- Ties the feet of two arms behind a vertically sliding comb, and passes the pull of two balancing springs into them.
- Datum: the arm feet's underside z 0; centreline y 0; spring axes x 0, with x to the rear. The feet reach from y 92 to y 100 on either side.
- Springs: rigid 12 mm rods at y -60 and 60, with M5 threads in their lower ends at z -8.8. Each pulls up 22 N and must find its own axis within 0.7 mm.
- Damper: an M3 rod end at y 0, standing on z 3; up to 8 N.
- At the lowest position, these come up to the yoke: a stop block 84 mm wide to z -4.8; two rails at y -60 and 60 to z -19.8; a cross bar behind x 10 to z -8.8.
- Clean room, no rubbing parts.
- 20 a year.

Every neighbour wants a different height, so the yoke is a cranked bar, milled from 6061 flat: 200 mm long, 18 wide and 5.8 thick.

In the middle it arches up 3 mm and passes 2 mm over the stop block. Under the rods it drops into two seats, sunk 9 mm, which bring their ends to the required height. The seats are only 14 mm wide, so that they keep 3 mm from the cross bar.

The rods are held down by 6 mm shoulder screws in 7.5 mm holes. That leaves about 0.75 mm of float all round, and no side load on the springs.

The weakest section is through such a hole. There 22 N and half the damper's 8 N, 35.5 mm from the arm's screws, give 0.92 Nm and about 25 MPa. Two countersunk M3 screws at each end go up into the feet, and the crown is tapped M3 for the damper.

CAD program (CadQuery, mm):

```python
"""Slider yoke. It ties the feet of the two arms, so that the springs' pull does not twist them.

Here z 0 is the underside of the yoke's ends, 5.8 mm below the arm feet's underside, the brief's datum.
"""

import cadquery as cq

SPRING_Y = 60
DASHPOT_ROD_D = 3
ARM_Y = 104
ARM_T = 4
YOKE_T = 5.8
YOKE_W = 18
YOKE_SCREW_Y = 95.5
YOKE_SCREW_SPAN = 9
YOKE_SCREW_HOLE_D, YOKE_SCREW_HEAD_D = 3.4, 6.72
YOKE_ARCH, YOKE_ARCH_W, YOKE_CROWN_W = 3, 90, 104  # over the rear stop
YOKE_SEAT_DROP, YOKE_SEAT_W = 9, 14
SLIDER_HOLE_D = 7.5

end_y = ARM_Y - ARM_T
crown_z = YOKE_T + YOKE_ARCH
slider_points = [(0, -SPRING_Y), (0, SPRING_Y)]

yoke = (
    cq.Workplane("YZ")
    .polyline([
        (-end_y, 0),
        (-YOKE_ARCH_W / 2, 0),
        (-YOKE_ARCH_W / 2, YOKE_ARCH),
        (YOKE_ARCH_W / 2, YOKE_ARCH),
        (YOKE_ARCH_W / 2, 0),
        (end_y, 0),
        (end_y, YOKE_T),
        (YOKE_CROWN_W / 2, YOKE_T),
        (YOKE_CROWN_W / 2, crown_z),
        (-YOKE_CROWN_W / 2, crown_z),
        (-YOKE_CROWN_W / 2, YOKE_T),
        (-end_y, YOKE_T),
    ])
    .close()
    .extrude(YOKE_W / 2, both=True)
)

# the rods' seats are narrower than the yoke, to clear the cross bar behind it
seats = (
    cq.Workplane("XY", origin=(0, 0, -YOKE_SEAT_DROP))
    .pushPoints(slider_points)
    .rect(YOKE_SEAT_W, 2 * SPRING_Y - YOKE_ARCH_W)
    .extrude(YOKE_SEAT_DROP)
)
pockets = (
    cq.Workplane("XY", origin=(0, 0, YOKE_T - YOKE_SEAT_DROP))
    .pushPoints(slider_points)
    .rect(YOKE_W, 2 * SPRING_Y - YOKE_CROWN_W)
    .extrude(YOKE_SEAT_DROP)
)
yoke = yoke.union(seats).cut(pockets)

# the arms' screws are countersunk from below
underside = cq.Workplane("XY").workplane(invert=True)
yoke = (
    yoke.copyWorkplane(underside)
    .rarray(YOKE_SCREW_SPAN, 2 * YOKE_SCREW_Y, 2, 2)
    .cskHole(YOKE_SCREW_HOLE_D, YOKE_SCREW_HEAD_D, 90)
)

crown = cq.Workplane("XY", origin=(0, 0, crown_z))
yoke = yoke.copyWorkplane(crown).pushPoints(slider_points).hole(SLIDER_HOLE_D)
yoke = yoke.copyWorkplane(crown).pushPoints([(0, 0)]).hole(DASHPOT_ROD_D)

result = yoke
```
